- Pivot shaft of a robot's arm, two per robot: 2 a year.
- Datum: mid-plane of the arm's hub; positive is outward.
- Bearings 6001 (bore 12, width 8) at -40 to -32 and +12 to +20; the inner rings are pressed on.
- Toothed pulley, bore 12.03, from -31.5 to -11.5, with a set screw at -15.
- Hub, bore 12.03, from -11.5 to +11.5, with a set screw at 0, on the same side as the pulley's.
- A Hall sensor's face at +24 reads a magnet, 6 diameter by 3, magnetised across, which turns with the shaft.
- The inner bearing plate ends at -44.
- Motion: 25 degrees each way, 3 N m.
- Worst load: 490 N across the shaft at the hub, when a child pulls the hand against its stop.

The magnet sits in the shaft's end, so the shaft must not draw its field away. Stainless 303 leaves it alone and turns well. Ordinary steel would not do.

With 490 N at the hub and bearing centres 36 and 16 away, bending is 490 × 36 × 16 / 52 = 5.4 N m. The section with its flat has about 156 mm³, so the stress is 35 MPa.

The shaft is 64 long, from -42 to +22, which leaves 2 mm to the sensor. It is turned to k5, 12.001 to 12.009 (drawn as 12.01), for a light press in both bearings, and 0.8 mm chamfers start them. One flat, 0.8 deep from -24 to +8, serves both set screws. It stops short of the bearing seats, and burrs from the screws stay below the bores.

The outer end has a 6.1 × 3 pocket for the magnet, the inner end a lathe centre.

CAD program (build123d, mm):

```python
"""Arm shaft."""

import math
from functools import cache
from build123d import *

ARM_SHAFT_D = 12
ARM_SHAFT_X = (-42, 22)
SHAFT_FLAT = 0.8
MAGNET_D = 6
MAGNET_H = 3
CENTRE_DEPTH = 3.5                                 # a lathe centre's hole, 60 degrees
CENTRE_D = 2 * CENTRE_DEPTH * math.tan(math.radians(30))


def block(xs, ys, zs, mode=Mode.ADD):
    with Locations((sum(xs) / 2, sum(ys) / 2, sum(zs) / 2)):
        Box(*(abs(b - a) for a, b in (xs, ys, zs)), mode=mode)


def turn(*points, mode=Mode.ADD):
    """Revolves a half section of (diameter, z) points about z."""
    with BuildSketch(Plane.XZ) as half:
        Polygon(*((d / 2, z) for d, z in points), align=None)
    revolve(half.sketch, Axis.Z, mode=mode)


FLAT_X = (-24, 8)


@cache
def make_arm_shaft():
    """Along z; a flat on +y for two set screws, and a pocket for the angle sensor's magnet, whose field stainless steel leaves alone."""
    a, b = ARM_SHAFT_X
    d = ARM_SHAFT_D + 0.01                         # for k5, which is 12.001 to 12.009
    with BuildPart() as p:
        turn((0, a + CENTRE_DEPTH), (CENTRE_D, a), (d - 1.6, a), (d, a + 0.8), (d, b - 0.8), (d - 1.6, b), (MAGNET_D + 0.1, b), (MAGNET_D + 0.1, b - MAGNET_H), (0, b - MAGNET_H))
        block((-d, d), (ARM_SHAFT_D / 2 - SHAFT_FLAT, d), FLAT_X, Mode.SUBTRACT)
    return p.part


result = make_arm_shaft()
```
